Inside the sheet-steel cabinet of a self-driving farm carrier, a depth camera and three radio modules look forward through a window and need one common seat. Behind the window runs a steel strip, flat for 535 mm. With x from its middle and y rearward from its rear face, all modules have their centres at y = 25: the camera (124 x 29 mm) at x = 0, the radios (56 x 40 mm) at x = -190, -110 and 190. Each has two M4 threads underneath, 7 mm deep and 7 mm in from its ends. Together they weigh 0.24 kg and see jolts of 10 g. A switch body, 22 mm across, hangs down at x = 0, y = 63, and ends 14 mm above the seat. The place is dry. One per machine, 120 a year.

All four modules stand on one level with their centres in line, so one flat shelf seats them better than four brackets, and the camera and radios keep their places relative to each other. It is 500 mm wide, which stays on the flat part of the strip, so the straight front edge can be welded to it.

The load is small: 10 g on the modules' 0.24 kg at 25 mm from the weld, and on the shelf's own 0.77 kg at 33 mm, puts about 4 MPa into 3 mm steel. The modules are screwed on from below through eight 4.5 mm holes, all at y = 25. An M4 x 8 screw then has 5 mm of thread in the module and cannot reach the bottom.

The shelf is 66 mm deep, so it runs on behind the modules and ends below the switch. Its rear corners are rounded to 10 mm. It is laser-cut from S235 sheet, with no bends.

CAD program (FreeCAD, mm):

```python
"""Camera shelf. Here y is 3 at the strip's rear face, so the modules' centres lie at y = 28; z is 0 on the shelf's top."""

import FreeCAD as App
import Part
from FreeCAD import Vector

CAB_T = 1.5
ANTENNA_X = 190
SHELF_W = 500
SHELF_DEPTH = 66
SHELF_T = 3
CAMERA_SIZE, RADIO_SIZE, RECEIVER_X, MODULE_Y = (124, 29, 26), (56, 40, 22), -110, 28
EAR = 7
CLEAR = {3: 3.4, 4: 4.5, 5: 5.5, 6: 6.6, 8: 9, 10: 11, 12: 13.5}
SIDES = (1, -1)  # left, right


def grid(w, h, centre=(0, 0)):
    """The corners of a pattern, or its two ends if h is 0."""
    return [(centre[0] + a * w / 2, centre[1] + b * h / 2) for a in SIDES for b in (SIDES if h else (0,))]


SHELF_MODULES = [(0, CAMERA_SIZE), (ANTENNA_X, RADIO_SIZE), (-ANTENNA_X, RADIO_SIZE), (RECEIVER_X, RADIO_SIZE)]
SHELF_SCREWS = [p for x, size in SHELF_MODULES for p in grid(size[0] - 2 * EAR, 0, (x, MODULE_Y))]

front, rear = 2 * CAB_T, 2 * CAB_T + SHELF_DEPTH
shelf = Part.makeBox(SHELF_W, SHELF_DEPTH, SHELF_T, Vector(-SHELF_W / 2, front, -SHELF_T))
rear_corners = [
    e for e in shelf.Edges
    if abs(e.Length - SHELF_T) < 1e-6 and abs(e.CenterOfMass.y - rear) < 1e-6
]
shelf = shelf.makeFillet(10, rear_corners)

holes = [Part.makeCylinder(CLEAR[4] / 2, SHELF_T + 2, Vector(x, y, -SHELF_T - 1)) for x, y in SHELF_SCREWS]
shelf = shelf.cut(holes)

result = shelf
Part.show(result)
```
